The emergency stop button and charging socket of a walking robot sit on a small panel at its back. Posts hold that panel off the electronics rack.

- Rack and panel are parallel plates, each 4 mm thick, with 124 mm between their facing surfaces.
- Both have 5.5 mm holes, 200 mm apart, one pair for each post. Screws come from the outer sides.
- The button is 32 mm to one side of the panel's middle, and 11 mm below the line through the two posts. Allow for a hand striking it with 300 N.
- Allow for 100 N sideways on the charging plug.
- Cables pass between the posts, so there should be no sharp edges.
- Indoors; six a year.

A plain round bar is all this takes: 12 mm drawn 6061, faced to 124 mm and tapped M5 at both ends. The threads are 11 mm deep, more than two diameters.

A blow on the button puts 300 × 132 / 200 = 198 N on the nearer post, about 2 MPa in compression round the thread. As the button sits 11 mm below the posts, the blow also bends that post with 198 N × 11 mm = 2.2 Nm. The panel is screwed flat to both posts and bends between them too: as a beam built in at both ends, it turns the nearer post with up to 300 N × 68 mm × (132 / 200)² = 8.9 Nm. These two act at right angles and come to 9.1 Nm, which adds 56 MPa and makes 58 in all. The plug asks less. Taken as a cantilever, each post bends under 50 N × 124 mm = 6.2 Nm, which is 38 MPa at the tapped end. Both are far below what 6061 bears.

The end faces, 11 mm across inside their chamfers, also give the plates a broad seat, so that the panel stands square with one screw at each end. Chamfers of 0.5 mm take the edges off for the cables.

The model, in build123d:

```python
"""Service post."""

from build123d import *

PITCH = {3: 0.5, 4: 0.7, 5: 0.8, 6: 1, 8: 1.25, 10: 1.5, 12: 1.75}  # ISO 261
LEAD = 0.5  # lead-in chamfer of seats, spigots and shaft ends
LINK_D = 12
PANEL_T = 4
SIDE_Y = 58


def face(axis, at):
    """The plane at that coordinate, looking along axis ("+x" to "-z"). Its own x and y are the other two of x, y, z in that order; on "-x", "+y" and "-z" the second is turned round."""
    k, sign = "xyz".index(axis[1]), int(axis[0] + "1")
    return Plane([at * (i == k) for i in range(3)], x_dir=(k == 0) * Vector(0, 1, 0) + (k > 0) * Vector(1, 0, 0), z_dir=[sign * (i == k) for i in range(3)])


def spots(axis, at, points):
    """Places on that face, z outward; points are given in the two other coordinates, in the order x, y, z."""
    k, plane = "xyz".index(axis[1]), face(axis, at)
    return [Plane([*p[:k], at, *p[k:]], x_dir=plane.x_dir, z_dir=plane.z_dir).location for p in points]


def spun(points):
    """The solid that a half section (radius, z) or (radius, z, chamfer) makes about z."""
    line = []
    for k, p in enumerate(points):
        here = Vector(p[0], 0, p[1])
        if len(p) > 2:
            line += [here + (Vector(q[0], 0, q[1]) - here).normalized() * p[2] for q in (points[k - 1], points[(k + 1) % len(points)])]
        else:
            line.append(here)
    return Solid.revolve(Face(Wire.make_polygon(line)), 360, Axis.Z)


def turned(points, places=(Location(),), mode=Mode.ADD):
    """Revolves a half section, at each of the places."""
    shape = spun(points)
    add([shape.moved(at) for at in places], mode=mode)


def tapped(places, m, depth):
    """Blind thread, with the tap drill three pitches deeper."""
    core, end = (m - PITCH[m]) / 2, -depth - 3 * PITCH[m]
    turned([(0, 0), (m / 2, 0), (m / 2, -depth), (core, -depth), (core, end), (0, end)], places, Mode.SUBTRACT)


SERVICE_Y = 186

high = SERVICE_Y - SIDE_Y - PANEL_T
with BuildPart() as part:
    turned([(0, 0), (LINK_D / 2, 0, LEAD), (LINK_D / 2, high, LEAD), (0, high)])
    tapped(spots("-z", 0, [(0, 0)]) + spots("+z", high, [(0, 0)]), 5, 11)

result = part.part
```
